Wrapped packs leave a hot-air chamber on a conveyor through the machine's left wall. This part lines the passage between the outer wall and the oven inside, so that hot air stays out of the cavity between them.

Datum: outer face of the wall, and the passage's front lower corner.
- Clear passage 408 mm wide; the deck's underside is 156.5 mm up, and the deck is cut away above the passage
- Oven wall starts 57 mm inward, with an opening of the same width; painted parts must not touch it
- Conveyor, 392 mm wide, runs 10 mm from the front side and comes down to 6 mm above the passage's floor
- A 407 mm wide baffle rises and falls with the conveyor, its near face 8 mm outside the wall; its upper edge moves from 5.5 to 85.5 mm above the floor
- The baffle must seal closely without rubbing
- Air up to 250 °C in the chamber
- Quantity: 300 a year

Three sides of the passage need a lining; the top is open where the deck is cut away. One strip of 1.5 mm DC01, laser cut and folded twice into a U, gives all three without a joint in the corners. It is welded into the body and powder coated with it.

The metal lies outside the 408 mm passage, so the conveyor keeps its 10 and 6 mm at the sides. The two walls rise 156.5 mm to the underside of the deck, where they can be welded.

Inward the liner ends at 56 mm, 1 mm short of the oven, so the two don't touch. Outward it stands 6.5 mm proud of the wall. That leaves 8 - 6.5 = 1.5 mm to the moving baffle, a narrow gap for air but no contact.

The proud lip stops 88 mm above the floor. The baffle's edge never rises past 85.5 mm, so above that the liner ends flush with the wall.

The part in CadQuery (millimetres):

```python
"""Outlet liner."""

import cadquery as cq

BODY_T = 1.5
DECK = 850
UNDER_DECK = DECK - BODY_T
OUTLET_Y, OUTLET_Z = (62, 470), 692
OUTLET_LIP, OUTLET_LIP_TOP = 6.5, 780  # the liner stands out to the air baffle
CHAMBER_X = (56, 600)

wide, high = OUTLET_Y[1] - OUTLET_Y[0], UNDER_DECK - OUTLET_Z
length = OUTLET_LIP + CHAMBER_X[0]
lip_high = OUTLET_LIP_TOP - OUTLET_Z

# Bends have an inner radius of BODY_T
channel = (
    cq.Workplane("XY", origin=(-OUTLET_LIP, 0, 0))
    .box(length, wide, high, centered=False)
    .edges("|X").edges("<Z")
    .fillet(BODY_T)
)

liner = (
    cq.Workplane("XY", origin=(-OUTLET_LIP, -BODY_T, -BODY_T))
    .box(length, wide + 2 * BODY_T, high + BODY_T, centered=False)
    .edges("|X").edges("<Z")
    .fillet(2 * BODY_T)
    .cut(channel)
)

above_lip = (
    cq.Workplane("XY", origin=(-OUTLET_LIP, -BODY_T, lip_high))
    .box(OUTLET_LIP, wide + 2 * BODY_T, high - lip_high, centered=False)
)

result = liner.cut(above_lip)
```
